- Closes a hand opening in the top plate of a mobile robot, so that drips and dropped screws stay out of the electronics below.
- Fitters take it out and put it back by hand, many times over the machine's life.
- Opening: 127 x 74 mm with 5 mm corner radii, laser-cut in 7.94 mm painted aluminium.
- Datum: the plate's top face. Loaded pallets pass over it, so nothing may stand more than 5 mm above.
- Underneath, cables and screw heads may lie right below the plate.
- Load: a hand leaning on it.
- 4,500 a year.

A lid that comes out often and must seal calls for something springy, with no screws to lose. It is moulded in TPU and held by its own grip.

The plug is 0.9 mm larger than the opening in both directions. It is drafted 1° toward its lower end. Even near the bottom it is still about 0.35 mm a side too large, so it grips over nearly its full depth, but a square lower edge would catch on the plate and be hard to start by hand. So that edge has a 1 mm chamfer all round, which brings its tip 0.65 mm a side inside the opening. The plug is 7 mm deep, less than the plate's thickness, so nothing touches the cables.

A lip 4 mm wide and 1.5 mm thick lies on the plate all round. It stops the lid from dropping through, sheds drips and gives a fingernail or screwdriver an edge. Its rim is chamfered 0.7 mm. The plug is hollow with 3 mm walls, which lets them flex inward and keeps the moulding even; the top is 3 mm thick too.

The moulding alone would not bear a leaning hand. Under 200 N spread over the opening, a 3 mm top in springy TPU (about 50 MPa) would bend by some 10 mm, even with its edges clamped. Only 6.4 mm lie between its underside and the plate's, so it would press on the cables, and could pull its lip in. So a 2 mm aluminium sheet of 135 x 82 mm lies on top, deburred and with 7 mm corner radii like the lip's, glued in the middle only, so that the rim can still give. The sheet bears on the plate all round through the lip and bends by less than 0.5 mm, so the lid stays off the cables under a hand too. With it the lid stands 3.5 mm above the plate, within the 5 mm allowed. The sheet is a piece of its own, cut flat to these sizes; the model below is the moulding that it is glued to.

CAD program (FreeCAD, mm):

```python
"""Deck lid."""

import math

import FreeCAD as App
import Part
from FreeCAD import Vector

SKIN, DRAFT = 3, 1  # wall and draft of the mouldings
LID_L, LID_W, LID_LIP, LID_T = 135, 82, 4, 1.5
LID_GRIP, LEAD_IN = 0.9, 1


def outline(length, width, r, z):
    """A centred rectangle with rounded corners, as a wire at the height z."""
    x, y = length / 2, width / 2
    up = Vector(0, 0, 1)
    return Part.Wire([
        Part.makeLine(Vector(x, r - y, z), Vector(x, y - r, z)),
        Part.makeCircle(r, Vector(x - r, y - r, z), up, 0, 90),
        Part.makeLine(Vector(x - r, y, z), Vector(r - x, y, z)),
        Part.makeCircle(r, Vector(r - x, y - r, z), up, 90, 180),
        Part.makeLine(Vector(-x, y - r, z), Vector(-x, r - y, z)),
        Part.makeCircle(r, Vector(r - x, r - y, z), up, 180, 270),
        Part.makeLine(Vector(r - x, -y, z), Vector(x - r, -y, z)),
        Part.makeCircle(r, Vector(x - r, r - y, z), up, 270, 360),
    ])


def drafted(length, width, r, z0, z1, true_at, angle=DRAFT):
    """A prism from z0 to z1 that narrows upward, and has the given size at the height true_at."""
    wires = []
    for z in (z0, z1):
        grow = (true_at - z) * math.tan(math.radians(angle))
        wires.append(outline(length + 2 * grow, width + 2 * grow, r + grow, z))
    return Part.makeLoft(wires, True, True)


# grips in the deck's opening
plug_l = LID_L - 2 * LID_LIP + LID_GRIP
plug_w = LID_W - 2 * LID_LIP + LID_GRIP
plug_r = 5

p = drafted(plug_l, plug_w, plug_r, -7, 0, -1, -DRAFT)
p = p.cut(drafted(plug_l - 2 * SKIN, plug_w - 2 * SKIN, plug_r - SKIN, -7, LID_T - SKIN, 0))

# a 2 mm aluminium sheet is glued on top, in the middle only; it bears a leaning hand
lid = Part.Face(outline(LID_L, LID_W, 7, 0)).extrude(Vector(0, 0, LID_T))
p = p.fuse(lid).removeSplitter()
if p.ShapeType != "Solid":
    p = p.Solids[0]

p = p.makeChamfer(0.7, [e for e in p.Edges if e.CenterOfMass.z > LID_T - 0.01])
bottom = min(p.Faces, key=lambda f: f.CenterOfMass.z)
p = p.makeChamfer(LEAD_IN, bottom.OuterWire.Edges)  # starts the plug in the opening

result = p
Part.show(result)
```
